Smoke inlets in the side wall of a laser cutter's bed are shut by a sliding steel gate. Two of these pieces, one above and one below, hold the gate to the wall and let it slide.

Datum: y from the front of the bay, z from the gate's centreline.
- Gate: a 3 mm sheet, 110 mm high, with its mid-plane 4 mm off the wall. Its sheet runs from y 90 to 459 when shut and moves 70 mm to the rear.
- The inlets reach z = ±40 and must stay clear.
- A spark roof leaves room out to z = ±61.
- The gate is 383 mm long overall and must come out to the rear, inside a bay that ends at y 890.
- Suction presses the gate to the wall with up to 122 N.
- 960 a year.

A small U-channel is all that a 3 mm gate needs, and it can be bought cold-rolled. I saw 8 x 14 mm channel with 2 mm walls to length and weld it to the wall. S235 suits that.

The groove is 4 mm wide, which gives the sheet 0.5 mm on each face, so dust does not jam it. With one flange flat on the wall, the groove's middle lies the required 4 mm off. The floor of the groove stands 0.8 mm from the gate's edge, and the flanges lap the gate by 11 mm. Their tips end at z = 43.8, clear of the inlets.

The length is 410 mm, from y 90 to 500. The gate then leaves the rear end with its tail at y 883, still 7 mm inside the bay.

CAD program (CadQuery, mm):

```python
"""Gate guide, drawn as the lower one, with its groove upward.

x runs along it from mid-length, which lies at y 295 in the bay; z runs up from its underside, 57.8 below the gate's centreline.
"""

import cadquery as cq

GATE_Y = (90, 473)
GUIDE = (8, 14, 2)
GUIDE_Y = (GATE_Y[0], 500)


def size(span):
    return abs(span[1] - span[0])


def symmetric(points):
    """The right half of an outline, and its mirror image."""
    return [*points, *[(-u, v) for u, v in reversed(points) if u]]


half, height, wall = GUIDE[0] / 2, *GUIDE[1:]
result = (
    cq.Workplane("YZ")
    .polyline(symmetric([(half, 0), (half, height), (half - wall, height), (half - wall, wall)]))
    .close()
    .extrude(size(GUIDE_Y) / 2, both=True)
)
```
